Two upright hoops of 40 mm square steel tube, 1.5 mm thick, stand 255 mm apart on a cargo vehicle and carry a sensor box over the load; four of these pieces hold them parallel. From the vehicle's centreline and the hoops' foot bolts, two lie at 265 either side, height 460, with their tops flush with the hoops so that the box rests flat, and two at 337 either side, height 90. A 500 N push on the box bends an end by at most 58 N m; the site is outdoors, and 400 a year are needed.

All four places ask for the same thing: a short strut that also resists bending at its ends. One part with square ends serves them all.

I use the hoops' own section, 40 x 40 x 1.5 mm tube in S235, sawn to 255 mm. Its faces then line up with the hoops above and below. The box gets a level seat, and the welds join walls of equal thickness. At each end two of the tie's walls land on the hoop's flat face. The other two, flush with the hoop, meet its 3 mm corner radii; the weld fills the groove there, which is 0.4 mm wide at the root, and is ground flush under the box. The upper pair also covers the mitre seams of the hoops, which are ground flat first.

The tube's section modulus is about 2,700 mm3, so 58 N m gives some 21 MPa, far below the steel's 235. Stiffness and welding choose the section, not strength. The ends are closed by the hoops' walls, and it has no holes. It is powder coated after welding.

CAD program (CadQuery, mm):

```python
"""Cage tie, drawn upright: the origin is the middle of its end on the front hoop, and z runs level to the rear hoop."""

import cadquery as cq

TUBE_WALL = 1.5
TUBE = 40
HOOP_X = (-685, -390)
TIE_L = HOOP_X[1] - HOOP_X[0] - TUBE


def tube(w, h, wall, length):
    """Rectangular tube along z."""
    bore = (
        cq.Workplane("XY")
        .rect(w - 2 * wall, h - 2 * wall)
        .extrude(length)
        .edges("|Z")
        .fillet(wall)
    )
    return (
        cq.Workplane("XY")
        .rect(w, h)
        .extrude(length)
        .edges("|Z")
        .fillet(2 * wall)
        .cut(bore)
    )


length = TIE_L
h = TUBE

result = tube(TUBE, h, TUBE_WALL, length)
```
